Between a servo and the camera head that it rolls, a part is needed that passes on up to 1.5 N m and runs in a support bearing. Distances are from the face of the servo's horn. The horn has three M2.5 threads 4.8 mm from the axis, at 0, 90 and 180 degrees. The bearing, a 6802 with a 15 mm bore, occupies 2 to 7 mm, and the head's flat bracket begins at 16 mm, with clearance holes in line with the threads. The servo's own bearings fix the axial position, so the support bearing must not be loaded endways. Ten are built a year, for use outdoors.

One solid spool does both jobs. I turn it from 6061-T6 bar, 16 mm long, so that journal and end faces come out true to each other, and then drill it.

The journal is 14.98 mm and slides in the bearing's inner ring. It runs on to 7.5 mm, and only there does the hub widen to 17.5 mm. That shoulder stays 0.5 mm clear of the bearing, so the servo alone decides the axial position. The wider end gives the bracket a broader seat.

Three 2.9 mm holes go right through, and long M2.5 screws clamp bracket, hub and horn together. At about 1 kN each and a friction of 0.15 they hold 3 × 1000 × 0.15 × 0.0048 = 2.2 N m, over the 1.5 N m peak. The holes leave 1.2 mm of wall in the journal. The hub is anodised.

The model, in build123d:

```python
"""Roll hub. The face of the servo's horn lies at z = 6, the head is toward +z, and the threads' 0 degrees is on +y."""

from build123d import *

CLEAR = {2: 2.4, 2.5: 2.9, 3: 3.4, 4: 4.5, 5: 5.5, 6: 6.6}
LEAD_IN = 0.4
B6802 = (15, 24, 5)
HORN_H = 3
HORN_R = 4.8
HORN_HOLES = [(0, HORN_R), (-HORN_R, 0), (0, -HORN_R)]
JOURNAL_PLAY, JOURNAL_FLOAT = 0.02, 0.5  # the servo locates the hub endways; its journal slides in the support bearing, with the shoulder clear
UPRIGHT_Z = (3, 13)
LEG_Z = (22, 27)
DOWN = (Align.CENTER, Align.CENTER, Align.MAX)
Z = Vector(0, 0, 1)
CUT = Mode.SUBTRACT


def at(points, way=Z):
    """A place on a face for each point, with its z pointing out of the face."""
    return [Plane(origin=p, z_dir=way).location for p in points]


def level(points, z, way=Z):
    return at([(x, y, z) for x, y in points], way)


def holes(places, d, depth):
    with Locations(*places):
        Cylinder(d / 2, depth, align=DOWN, mode=CUT)


def turned(outline):
    """The half section (radius, z) of a round piece."""
    with BuildSketch(Plane.XZ) as half:
        Polygon(*outline, align=None)
    return half.sketch


JOURNAL_R = (B6802[0] - JOURNAL_PLAY) / 2
HORN_Z, ROLL_SHOULDER_Z = UPRIGHT_Z[0] + HORN_H, UPRIGHT_Z[1] + JOURNAL_FLOAT
ROLL_HUB_OUTLINE = [(0, HORN_Z), (JOURNAL_R - LEAD_IN, HORN_Z), (JOURNAL_R, HORN_Z + LEAD_IN), (JOURNAL_R, ROLL_SHOULDER_Z), (8.75, ROLL_SHOULDER_Z), (8.75, LEG_Z[0]), (0, LEG_Z[0])]

with BuildPart() as hub:
    revolve(turned(ROLL_HUB_OUTLINE), Axis.Z)
    holes(level(HORN_HOLES, LEG_Z[0]), CLEAR[2.5], LEG_Z[0] - HORN_Z)

result = hub.part
```
